Two arms, one on each end of a welding tractor, set how far it hangs below its guide rail; the welder wants at least 70 mm of setting and must get both sides alike by eye. Measured up the wall from the tractor's origin, two M6 bolts stand in each end wall at -46 and +56 mm, on one line along the arm. At the top, the arm ends at 153.8 mm under a rail hanger. The hanger's upright face lies 18 mm outside the tractor's end wall and takes an M6 screw 7 mm nearer the wall than the bolts' line. One arm may carry the slipping tractor's 121 N. It works in spatter and is set with gloves; 600 a year.

One long slot over both bolts guides the arm straight and lets either bolt clamp it. It is 6.6 mm wide and 185 mm long, which gives 77 mm of setting between the bolts. The arm is 270 mm long, 20 mm high and 12 mm thick.

The head is thickened to 18 mm to reach the hanger's face. It has two screw holes, 7 mm to each side of the middle. Turned over, the arm therefore fits the other end of the tractor, and one part number does for both.

For setting by eye, ticks every 5 mm are engraved 0.4 mm deep, long and short in turn, on both 12 mm wide edges.

The load acts at the hanger's upper roller, 32.5 mm outside the end wall and so about 26.5 mm beside the arm's middle: 121 × 26.5 = 3.2 N m, or some 10 MPa beside the slot. Aluminium 6061 is strong enough and light; it is milled from both sides, engraved on both edges and painted black.

The part in CadQuery (millimetres):

```python
"""Guide arm.  The origin is on its inner face, on the bolts' line and level with the tractor's origin; Y runs up the wall and X away from the end wall."""

import cadquery as cq

RAIL_Y = 203
HANGER_HALF = 37
LUG_H = 12
PIVOT_FLOAT = 0.2
ARM_L = 270
ARM_T = 12
ARM_H = 20
HEAD_W, HEAD_L, HEAD_H, HEAD_HOLE, HEAD_SINK = 18, 16, 30, 7, 6.5
ARM_TOP = RAIL_Y - HANGER_HALF - PIVOT_FLOAT - LUG_H
ARM_SLOT = (-104, 75)
TICK_FIRST, TICK_STEP, TICKS, TICK_DEPTH = -95, 5, 41, 0.4
CLEARANCE = {3: 3.4, 4: 4.5, 5: 5.5, 6: 6.6, 8: 9}


def arm_ticks():
    """Each tick of the arm's scale: y, and how far it reaches in from both broad faces, across the arm's edges."""
    return [(TICK_FIRST + k * TICK_STEP, 2.5 if k % 2 else 4) for k in range(TICKS)]


def tick(reach):
    """The stroke of a 90 degree engraver."""
    half = [(0, -TICK_DEPTH), (TICK_DEPTH, 0), (0, TICK_DEPTH)]
    end = cq.Workplane("YZ", origin=(reach, 0, 0)).polyline(half).close().revolve(180, (0, 0), (0, -1))
    stroke = cq.Workplane("YZ").polyline([*half, (-TICK_DEPTH, 0)]).close().extrude(reach)
    return stroke.union(end).solids().val()


neck = ARM_TOP - HEAD_L
foot = ARM_TOP - ARM_L
side = ARM_H / 2

arm = (
    cq.Workplane("YZ")
    .moveTo(foot + 6, -side)
    .lineTo(neck - 3.2, -side)
    .tangentArcPoint((neck, -side - 3.2), relative=False)
    .lineTo(neck, 1.5 - HEAD_H / 2)
    .lineTo(neck + HEAD_L / 2, 0)
    .lineTo(neck, HEAD_H / 2 - 1.5)
    .lineTo(neck, side + 3.2)
    .tangentArcPoint((neck - 3.2, side), relative=False)
    .lineTo(foot + 6, side)
    .tangentArcPoint((foot, side - 6), relative=False)
    .lineTo(foot, 6 - side)
    .tangentArcPoint((foot + 6, -side), relative=False)
    .close()
    .moveTo(sum(ARM_SLOT) / 2, 0)
    .slot2D(ARM_SLOT[1] - ARM_SLOT[0] + 6, CLEARANCE[6])
    .extrude(ARM_T)
)

head = (
    cq.Workplane("YZ", origin=(0, ARM_TOP - HEAD_L / 2, 0))
    .rect(HEAD_L, HEAD_H)
    .extrude(HEAD_W)
    .edges("|X")
    .fillet(1.5)
)

arm = (
    arm.union(head)
    .copyWorkplane(cq.Workplane("ZY", origin=(0, ARM_TOP - HEAD_L / 2, 0)))
    .pushPoints([(-HEAD_HOLE, 0), (HEAD_HOLE, 0)])
    .cboreHole(6, 10.5, HEAD_SINK)
)

ticks = []
for y, reach in arm_ticks():
    stroke = tick(reach)
    for z in (side, -side):
        for x, turn in ((0, 0), (ARM_T, 180)):
            ticks.append(stroke.moved(cq.Location((x, y, z), (0, 0, turn))))

result = arm.cut(cq.Compound.makeCompound(ticks), clean=False)
```
